- Datum: the axis of a 3 mm round steel rib in the dome of a plant cover.
- A stainless spring strip, 5 mm wide and 0.7 mm thick, lies along the rib's outer side, from 1.5 to 2.2 mm off the axis. Beyond one point it leaves the rib as a free leaf.
- The piece wanted holds the strip down right at that point. When the leaf is bent, the strip pulls away from the rib with about 50 N.
- The strip is hardened and must not be heated here.
- Rib, strip and netting are already in place. There is access from outside, through a netting cell 18 mm wide.
- Nothing may stand more than 3.8 mm outward from the axis, so that it stays within the netting.
- 60,000 a year; outdoors. The whole cover is powder-coated once the piece is on; the oven's heat doesn't soften the strip.

No heat is allowed, and the rib is already in place, with no free end to thread. So the clip goes on as an open U and is crimped round both.

It is S355 flat wire, 4 mm wide and 1 mm thick, and is coated against rust with the rest of the cover. The back lies flat across the strip's full 5 mm. The corners begin only at the strip's edges, with a 1 mm inside radius, so they don't ride up on them. The legs then close in on the rib and follow it round, with about 0.6 mm between the tips behind it.

The back's outer face is 3.2 mm from the rib's axis, inside the 3.8 mm allowed, and the clip is 9 mm wide in its 18 mm cell.

Each leg takes 25 N at 4 mm from the middle of the back: 100 N mm over 0.667 mm³ is 150 MPa, against a yield of 355.

The model, in CadQuery:

```python
"""Catch clip."""

from math import acos, atan2, cos, hypot, pi, radians, sin

import cadquery as cq

WIRE = 3
CATCH_T = 0.7
CATCH_W = 5
CLIP_T = 1
CLIP_W = 4
CLIP_R = 1.5  # its corners, beside the strip's edges
CLIP_SEAM = 16  # degrees between its tips, behind the rib
CLIP_BACK = (WIRE + CLIP_T) / 2 + CATCH_T  # from the middle of the rib


def catch_clip_path():
    """Its back lies on the spring strip, and its legs are closed behind the rib, which runs along z."""
    wrap = (WIRE + CLIP_T) / 2
    x, y = CLIP_BACK - CLIP_R, CATCH_W / 2
    turn = atan2(y, x) + acos((wrap - CLIP_R) / hypot(x, y))
    end = pi - radians(CLIP_SEAM / 2)

    def corner(angle, side):
        return (x + CLIP_R * cos(angle), side * (y + CLIP_R * sin(angle)))

    def tip(angle, side):
        return (wrap * cos(angle), side * wrap * sin(angle))

    return (
        cq.Workplane("XY")
        .moveTo(*tip(end, -1))
        .threePointArc(tip((turn + end) / 2, -1), tip(turn, -1))
        .lineTo(*corner(turn, -1))
        .threePointArc(corner(turn / 2, -1), corner(0, -1))
        .lineTo(*corner(0, 1))
        .threePointArc(corner(turn / 2, 1), corner(turn, 1))
        .lineTo(*tip(turn, 1))
        .threePointArc(tip((turn + end) / 2, 1), tip(end, 1))
        .wire()
    )


path = catch_clip_path()
width = CLIP_W
thickness = CLIP_T
across = (0, 0, 1)

start = path.val().startPoint()
along = cq.Vector(-start.y, start.x, 0)  # square to the tip's radius

result = (
    cq.Workplane(cq.Plane(origin=start, xDir=across, normal=along))
    .rect(width, thickness)
    .sweep(path, transition="transformed")
)
```
